Each of a spraying drone's four legs ends in a stub 26 × 26 mm overall, straight for 22 mm, whose rounded and bevelled end leaves a flat of 16 × 20 mm, and needs a foot between it and the ground: 20,000 a year. The stub's end stands 16 mm above the ground; the front legs are upright and the rear ones lean 11° sideways. The stub's two outer edges are bevelled by 6 mm along their whole length, which leaves its outer side 14 mm wide. The front stubs are closed; the rear ones are hollow, with 2.6 mm walls, and open on the inner side. A hard landing puts 725 N on one foot, on stones, stubble or concrete, in sun, water and farm chemicals.

EPDM stands sun, water and most spray chemicals, and its give is what a landing needs. The foot is a cup with a 16 mm sole. On the stub's flat end, 725 N presses the rubber with 2.3 MPa, and less as the load spreads through the sole; how far it sinks is to be tested. The same thickness lets one shape serve the leaning legs: at 11° the sole's flat, about 25 mm wide, meets the ground some 5 mm early on one edge, and the rubber yields there.

The socket is 19 mm deep, within the stub's straight length, and follows its two bevels, where the rubber is 6 to 7 mm thick. A square socket would meet only the 14 mm between the bevels on the outer side, and leave a gap beside each that traps liquid. This one bonds to the stub all round, though on a rear leg the inner wall meets only the 2.6 mm rim of the open side. The walls are 3.5 mm thick at the mouth and about 3 mm at the socket's floor, because the outside tapers by 1.5° to leave the mould. The lower edge is rounded by 3 mm so that it doesn't tear on stones. The cup is moulded mouth up on a plain core.

On a rear leg an unbroken inner wall would dam the open stub, where about 6 ml of water or spray could stand. A 5 mm drain hole through that wall, centred 21 mm above the underside, starts level with the stub's own floor and lets it out. The hole is punched after moulding, in every foot, so that one part serves all four legs; a closed front stub just covers it. The bevels let the foot on only one way round, with the hole inward. The adhesive must leave the hole clear on the rear legs, and must fill the hollow of under 1 ml that remains below the stub's rounded and bevelled end.

The model, in CadQuery:

```python
"""Foot."""

import math
import cadquery as cq

DRAFT = 1.5
LEG_DEPTH = 26
FOOT_W = 26
FOOT_SOLE = 16
FOOT_H = 35
LEG_BEVEL = 6
DRAIN_D, DRAIN_Z = 5, 21  # level with the floor of a rear leg's open stub


def lean(height, angle=DRAFT):
    return abs(height) * math.tan(math.radians(angle))


def outline(width, depth, z, r):
    return cq.Sketch().rect(width, depth).vertices().fillet(r).moved(cq.Location(cq.Vector(0, 0, z)))


def drafted(width, depth, z0, z1, r, angle=DRAFT):
    """A prism that narrows from z0 to z1."""
    by = 2 * lean(z1 - z0, angle)
    return (
        cq.Workplane("XY")
        .placeSketch(outline(width, depth, z0, r), outline(width - by, depth - by, z1, r))
        .loft(ruled=True)
    )


x, y = FOOT_W / 2, LEG_DEPTH / 2  # +y is the leg's inner side
socket = [(x, y), (-x, y), (-x, LEG_BEVEL - y), (LEG_BEVEL - x, -y), (x - LEG_BEVEL, -y), (x, LEG_BEVEL - y)]  # follows the stub's bevels

foot = drafted(FOOT_W + 2 * 3.5, LEG_DEPTH + 2 * 3.5, FOOT_H, 0, 5).faces("<Z").edges().fillet(3)
foot = foot.cut(cq.Workplane("XY", origin=(0, 0, FOOT_SOLE)).polyline(socket).close().extrude(FOOT_H - FOOT_SOLE))
# punched after moulding
foot = foot.cut(cq.Workplane("XZ", origin=(0, y, DRAIN_Z)).circle(DRAIN_D / 2).extrude(5, both=True))

result = foot
```
